- Pivot on which the front axle of a 14.5 kg mower rocks by 2° to either side. It lies along the direction of travel.
- Datum: the middle of the joint.
- Two bracket cheeks, each 3 mm thick, have their outer faces 20.3 mm from the datum and holes of 8.1 mm.
- Between them the axle has two plastic bushes with a bore of 8.04 mm. Each runs from 7 to 17 mm from the datum.
- The drives' peak torque tries to tip the axle across the pin with 24 N m.
- The pivot goes in from the rear with the axle in place, must not work loose, and comes out again for service. Ahead of the front cheek there are 20 mm of room.
- Wet grass, soil and fertiliser.
- 30,000 a year.

Tipping is the hard load, not weight. The cheeks' middles are 37.6 mm apart, so 24 N m puts 640 N on each. From cheek to bush the lever is 6.8 mm, which gives 4,340 N mm. A pin of 7.94 mm has 49 mm³, so it sees 88 MPa. Stainless steel 304 carries that and doesn't rust in wet grass.

The diameter leaves 0.1 mm in the bushes for free rocking. A head of 12 mm, 2 mm thick, stops against the rear cheek. Beyond the front cheek a groove, 7 mm at its root and 0.95 mm wide, takes a standard E-clip, which comes off with a screwdriver. The groove lies outside the loaded length. The tip is tapered, so that it finds the holes.

Cold heading forms the head from wire with hardly any waste, and 30,000 a year keep its tools busy.

The model, in build123d:

```python
"""Axle pin."""

import math
from build123d import *

TUNNEL_Z = 149
AXLE_Z = 113
AXLE_PLAN = [(19, 16, 2), (22.5, 27, 5), (154, 27, 5)]
AXLE_BRACKET_T = 3
AXLE_BRACKET_SCREWS = (11, 5.8)


def both(points):
    """The points and their mirror images in x."""
    return [(side * p[0], *p[1:]) for p in points for side in ((1, -1) if p[0] else (1,))]


def rect(x0, x1, y0, y1, r=0):
    return [(x0, y0, r), (x1, y0, r), (x1, y1, r), (x0, y1, r)]


def grown(corners, grow):
    """Corners (x, y, radius) in counterclockwise order, their sides moved outward by grow."""
    corners = [(*c, 0)[:3] for c in corners]
    if sum(a[0] * b[1] - a[1] * b[0] for a, b in zip(corners, corners[1:] + corners[:1])) < 0:
        corners.reverse()
    out = []
    for before, (x, y, r), after in zip(corners[-1:] + corners[:-1], corners, corners[1:] + corners[:1]):
        u, v = Vector(x - before[0], y - before[1]).normalized(), Vector(after[0] - x, after[1] - y).normalized()
        step = Vector(u.Y + v.Y, -u.X - v.X) * (grow / (1 + u.dot(v)))
        out.append((x + step.X, y + step.Y, max(r + math.copysign(1, u.cross(v).Z) * grow, 0.4) if r else 0))
    return out


def outline(corners, grow=0):
    """The sketch of a polygon whose corners (x, y, radius) are rounded."""
    corners, ends = grown(corners, grow), []
    for before, (x, y, r), after in zip(corners[-1:] + corners[:-1], corners, corners[1:] + corners[:1]):
        at = Vector(x, y)
        u, v = (Vector(*before[:2]) - at).normalized(), (Vector(*after[:2]) - at).normalized()
        half = math.acos(u.dot(v)) / 2
        ends.append((at + u * (r / math.tan(half)), at + (u + v).normalized() * (r / math.sin(half) - r), at + v * (r / math.tan(half)), r))
    edges = []
    for (a, middle, b, r), following in zip(ends, ends[1:] + ends[:1]):
        edges += [Edge.make_three_point_arc(a, middle, b), Edge.make_line(b, following[0])] if r else [Edge.make_line(b, following[0])]
    return Face(Wire(edges))


def spin(profile, mode=Mode.ADD):
    """Revolves a profile of (radius, z, corner radius) about z."""
    revolve(Plane.XZ * outline(profile), Axis.Z, mode=mode)


def four(x, y, middle=0):
    return both([(x, middle + y), (x, middle - y)])


AXLE_BRACKET = (AXLE_PLAN[0][1] + 1.3 + AXLE_BRACKET_T, AXLE_BRACKET_T, 12, [TUNNEL_Z - AXLE_Z], 8, four(*AXLE_BRACKET_SCREWS[::-1]), 4.2)


def pin_profile(d, grip):
    """(radius, z) of a headed pin whose head bears on z = 0; its E-clip lies just beyond the grip."""
    return [(0, -2), (d / 2 + 1.6, -2), (d / 2 + 2, -1.6), (d / 2 + 2, 0), (d / 2 - 0.03, 0), (d / 2 - 0.03, grip + 2.7), (d / 2 - 0.7, grip + 3.5), (0, grip + 3.5)]


def pin_groove(d, grip):
    """Diameter and both ends of the groove for DIN 6799."""
    return d - 1, grip + 0.15, grip + (0.9 if d < 8 else 1.1)


d = 8
grip = 2 * AXLE_BRACKET[0]

root, z0, z1 = pin_groove(d, grip)
with BuildPart() as pin:
    spin(pin_profile(d, grip))
    spin(rect(root / 2, d, z0, z1), Mode.SUBTRACT)

result = pin.part
```
